- Carries the foot of a circuit breaker's bimetal, brings it the current, and lets a screw tilt it once, at calibration.
- Datum: rear end of the bimetal's foot, on its upper face; distances forward and up, in mm.
- Bimetal foot: 0 to 3 forward, 6 wide, welded from below; its centre lies 1.1 to the left of the terminal's.
- Terminal: copper, 7.4 wide, flat underside 9.2 up, from 20.6 to 26.1 forward. The joint is brazed, and the case grips it there.
- Calibration screw: M3, vertical, 4.7 forward, pressing down from about 1 up.
- The screw's nut pocket fills the space above 3.3, from 0.7 to 8.7 forward.
- Current 8 A, for an hour up to 11.6 A. The bimetal's heat should not drain into the terminal.
- 200,000 a year.

This strip has to conduct current, bend like a spring and yet hold back heat. Copper fails on the last two: it conducts heat some 25 times better than stainless steel, and the wire would cool the bimetal. Stainless 304 also welds well to the bimetal.

The strip is 7.4 mm wide, like the terminal, and 0.76 mm thick. It is cut and bent in a progressive die, with inside bends of 1 mm, so it has one thickness and no holes.

From the flat lap under the terminal it slants down to the foot, passing in front of the nut pocket and then under it. This leaves a free length between the gripped joint and the screw, which bends when the screw is turned. The 5 mm before the foot slope 4°. The last 3 mm lie flat on the bimetal for the weld. Set far from its middle position, the bracket is stressed above 0.6 of yield; I accept that for a single adjustment.

CAD program (build123d, mm):

```python
"""Bracket, placed as in the breaker: X to the rear, Y up, Z to the right from the middle of the terminal.
The brief's datum, the rear end of the bimetal's foot on its upper face, lies at X -2.5, Y 18.11."""

from math import radians, tan
from build123d import *

THICK = 1.21
RUNNER_T = 0.76
STRIP_W = 7.4
BIMETAL_AT = Vector(-2.5, 17.5, -1.1)
BIMETAL = (31.2, 0.61, 6)
FOOT = BIMETAL_AT.X - 3
FOOT_SLOPE = tan(radians(4))
SEAT_Y = 27.9
SEAT_RIBS = (-28, -23.7)
BRACKET_Y = BIMETAL_AT.Y + BIMETAL[1] + RUNNER_T / 2
LAP = Vector(SEAT_RIBS[0] - 0.6, SEAT_Y - (THICK + RUNNER_T) / 2)
BRACKET = [(LAP.X, LAP.Y), (-20.5, LAP.Y), (FOOT - 5, BRACKET_Y + 5 * FOOT_SLOPE), (FOOT, BRACKET_Y), (BIMETAL_AT.X, BRACKET_Y)], RUNNER_T, STRIP_W, 1


def prism(sketch, z0, z1, taper=0):
    """A sketch extruded from z0 to z1; with a taper it narrows on the way."""
    solid = Solid.extrude(Pos(Z=z0) * sketch.face(), (0, 0, z1 - z0))
    return solid.draft(solid.faces().filter_by(Plane.XY, reverse=True), Plane((0, 0, z0), z_dir=(0, 0, z1 - z0)), taper) if taper else solid


def slab(sketch, z0, z1, taper=0, mode=Mode.ADD):
    add(prism(sketch, z0, z1, taper), mode=mode)


def strip_edge(points, thickness, radius):
    """A bent strip seen on its edge; radius is that of its middle line."""
    with BuildSketch() as sketch:
        with BuildLine():
            FilletPolyline(*points, radius=radius)
        trace(line_width=thickness)
    return sketch.sketch.clean()


def strip(points, thickness, width, inside):
    with BuildPart() as part:
        slab(strip_edge(points, thickness, inside + thickness / 2), -width / 2, width / 2)
    return part.part


result = strip(*BRACKET)
```
